- Job: push a raw potato through a blade grid and clear the last of it out of the cells.
- Datum: the carriage's front face at the end of the stroke, on the grid's centre line.
- Grid: seven blades each way, 12 mm apart, 0.8 mm thick. Sharp edges 20.5 mm ahead, blunt backs 36.5 mm ahead; window 97 mm square.
- Sideways play between pusher and blades: about 1 mm in all.
- Carriage: a raised square with cut corners, 85.2 mm wide, 14 mm high, 1.5° taper, locates the pusher and pushes it.
- An M5 screw arrives from behind, 37 mm from the centre toward one corner, and ends 1 mm ahead of the datum. The pocket round it opens in the raised square's face and is 20.5 mm deep, so its floor lies 6.5 mm behind the datum.
- Load: up to 1,135 N in use, 3,300 N if jammed.
- Food contact, washed by hand, removable without tools.
- 20,000 a year.

The teeth must pass the blades' backs while the floors between them never reach the sharp edges. The floors lie 17 mm ahead of the carriage face, 3.5 mm short of the edges; the tips reach 37.5 mm, 1 mm past the backs.

Sixty-four teeth would be slow to mill, so the block is die cast in aluminium A380 and powder coated. The taper that frees it from the die also helps in use: the grooves are 4.5 mm wide at the floor and 6 mm at the tips. That leaves about 2 mm beside each blade, twice the play.

The block is 92 mm square, 2.5 mm inside the window all round. Its back is hollow, 86 mm square, with a 3 mm floor that bears on the carriage's raised square. The rim stands 0.3 mm clear, so only that floor seats. A single boss, tapped M5, reaches back into the carriage's pocket to meet the screw, which only has to hold the block on.

The model, in FreeCAD:

```python
"""Pusher."""

from math import radians, sqrt, tan

import FreeCAD as App
import Part
from FreeCAD import Vector

PITCH = 12
BLADES = 7
PUSHER, PUSHER_R, PUSHER_T, PUSHER_WALL, PUSHER_DRAFT = 92, 3, 17, 3, 1.5
TOOTH_L, TOOTH_GAP, TOOTH_DRAFT = 20.5, 4.5, 2.1
PLATE_T = 10
CARRIAGE_WALL = 3.5
SCREW_BOSS_D = 10
PUSHER_GAP = 0.3  # the pusher seats on the register alone; its rim and boss stand clear
THUMB_Z = 37
TAP_DRILL = {3: 2.5, 4: 3.3, 5: 4.2}
THUMB_TAP = (14, 16)
GRID = [(i - (BLADES - 1) / 2) * PITCH for i in range(BLADES)]
HOLLOW_H = PUSHER_T - PUSHER_GAP - PUSHER_WALL
CELL_FLOOR = PLATE_T - CARRIAGE_WALL

ORIGIN = Vector(0, 0, 0)
UP = Vector(0, 0, 1)
DOWN = Vector(0, 0, -1)


def slope(angle):
    return tan(radians(angle))


def drilled(d, depth):
    """A blind hole with the drill's point, from z = 0 down."""
    bore = Part.makeCylinder(d / 2, depth, ORIGIN, DOWN)
    point = Part.makeCone(d / 2, 0, d / 2 / slope(59), Vector(0, 0, -depth), DOWN)
    return bore.fuse(point)


def tapped(d, depths):
    return drilled(TAP_DRILL[d], depths[1]).fuse(Part.makeCylinder(d / 2, depths[0], ORIGIN, DOWN))


def bar(points, length):
    """An (x, z) outline extruded along y, centred on y = 0."""
    outline = [Vector(x, -length / 2, z) for x, z in points]
    return Part.Face(Part.makePolygon(outline + outline[:1])).extrude(Vector(0, length, 0))


def drafted_block(size, height):
    """A square block with round corners, from z = 0 up, narrowing by the draft."""
    shrink = height * slope(PUSHER_DRAFT)
    half, centre = size / 2, size / 2 - PUSHER_R
    slab = bar(
        [(-half, 0), (half, 0), (half - shrink, height), (shrink - half, height)], 2 * centre
    )
    corner = Part.makeCone(
        PUSHER_R, PUSHER_R - shrink, height, Vector(centre, centre, 0), UP, 90
    )
    parts = [slab.rotated(ORIGIN, UP, 90)]
    parts += [corner.rotated(ORIGIN, UP, angle) for angle in (0, 90, 180, 270)]
    return slab.multiFuse(parts).removeSplitter()


def edges_at(shape, z):
    return [e for e in shape.Edges if all(abs(v.Z - z) < 1e-4 for v in e.Vertexes)]


THUMB_AT = Vector(THUMB_Z / sqrt(2), THUMB_Z / sqrt(2), -CELL_FLOOR)


def cast_pusher():
    """Square to its teeth, which point along z; z = 0 is the rim, 0.3 mm ahead of the carriage's front face."""
    floor = PUSHER_T - PUSHER_GAP
    root, mouth, tip = TOOTH_GAP / 2, TOOTH_GAP / 2 + TOOTH_L * slope(TOOTH_DRAFT), floor + TOOTH_L
    pusher = drafted_block(PUSHER, tip)

    gap = bar([(-root, floor), (root, floor), (mouth, tip), (-mouth, tip)], 2 * PUSHER)
    gap = gap.makeFillet(0.8, [e for e in edges_at(gap, floor) if e.Length > PUSHER])
    gaps = Part.makeCompound([gap.translated(Vector(u, 0, 0)) for u in GRID])
    for angle in (0, 90):
        pusher = pusher.cut(gaps.rotated(ORIGIN, UP, angle))

    inside = PUSHER - 2 * PUSHER_WALL
    hollow = drafted_block(inside, HOLLOW_H)
    hollow = hollow.makeFillet(1, edges_at(hollow, HOLLOW_H))

    length = HOLLOW_H + CELL_FLOOR
    boss = Part.makeCone(
        SCREW_BOSS_D / 2,
        SCREW_BOSS_D / 2 + length * slope(PUSHER_DRAFT),
        length,
        THUMB_AT,
    )
    return pusher.cut(hollow).fuse(boss)


thumb_hole = tapped(5, THUMB_TAP).rotated(ORIGIN, Vector(1, 0, 0), 180).translated(THUMB_AT)

result = cast_pusher().cut(thumb_hole).removeSplitter()
Part.show(result)
```
